Service openings in a robot arm's castings need a cover that people can brush against safely; 300 a year. Each opening is 56 mm across, in a round flat face 74 mm across, with three M2.5 threads on a 64 mm circle at 60°, 180° and 300° in a 6 mm wall. One of the two castings also has a notch for leads at 0°, 16 mm across with its centre 26.5 mm from the middle, which has to be covered too. Leads lie behind the opening, as little as 4 mm below the face. The cover carries no load, but comes off whenever the leads are worked on.

A cover with no load and a few hundred pieces a year doesn't repay a mould, so it is printed in black PA12 powder.

It is a shallow dome 74 mm across, 3.5 mm high at the rim and 5.5 mm in the middle, with a 1 mm bevel round the edge so that nothing catches a sleeve. The notch reaches 34.5 mm from the centre, and the 37 mm rim covers it with 2.5 mm to spare.

Underneath, a ring 55.4 mm across and 2 mm deep centres the cap in the opening. The 0.6 mm of play takes up the scatter of printing. The ring stays clear of the leads. Inside it the dome is hollowed to 3 mm in the middle.

The three screw heads sit in 5.4 mm pockets on 2 mm of nylon, just below the surface. The holes miss the notch.

The model, in build123d:

```python
"""Medium cap."""

import math
from types import SimpleNamespace as Sizes
from build123d import *

UP = (Align.CENTER, Align.CENTER, Align.MIN)
LEAD = 0.5  # lead-in chamfer of bores and spigots
CLEAR = {2.5: 2.9, 3: 3.4, 4: 4.5, 5: 5.5, 6: 6.6, 8: 9, 10: 11}
CAP_M = Sizes(d=74, opening=56, pcd=64)
CAP_RIM = 3.5
CAP_CROWN = 5.5
CAP_SEAT = 2


def polar(radius, angle):
    return radius * math.cos(math.radians(angle)), radius * math.sin(math.radians(angle))


def circle_of(pcd, count, start=0):
    """The places of a bolt circle."""
    return [polar(pcd / 2, start + 360 * k / count) for k in range(count)]


def rod(d, z0, z1, places=((0, 0),), at=Plane.XY, mode=Mode.ADD):
    """Adds cylinders along the Z of at to the piece being built."""
    with Locations(at):
        with Locations(*[(x, y, min(z0, z1)) for x, y in places]):
            Cylinder(d / 2, abs(z1 - z0), align=UP, mode=mode)


def bore(d, z0, z1, places=((0, 0),), at=Plane.XY):
    rod(d, z0, z1, places, at, Mode.SUBTRACT)


def cap_holes(cap):
    return circle_of(cap.pcd, 3, 60)


cap = CAP_M

r, spigot = cap.d / 2, cap.opening / 2 - 0.3
with BuildPart() as lid:
    with BuildSketch(Plane.XZ):
        with BuildLine():
            Polyline((0, CAP_CROWN), (0, CAP_CROWN - 3), (spigot - 2, CAP_CROWN - 5), (spigot - 2, -2), (spigot - LEAD, -2), (spigot, LEAD - 2), (spigot, 0), (r, 0), (r, CAP_RIM - 1), (r - 1, CAP_RIM))
            TangentArc((0, CAP_CROWN), (r - 1, CAP_RIM), tangent=(1, 0))
        make_face()
    revolve(axis=Axis.Z)
    bore(CLEAR[2.5], 0, CAP_CROWN, cap_holes(cap))
    bore(5.4, CAP_SEAT, CAP_CROWN, cap_holes(cap))

result = lid.part
```
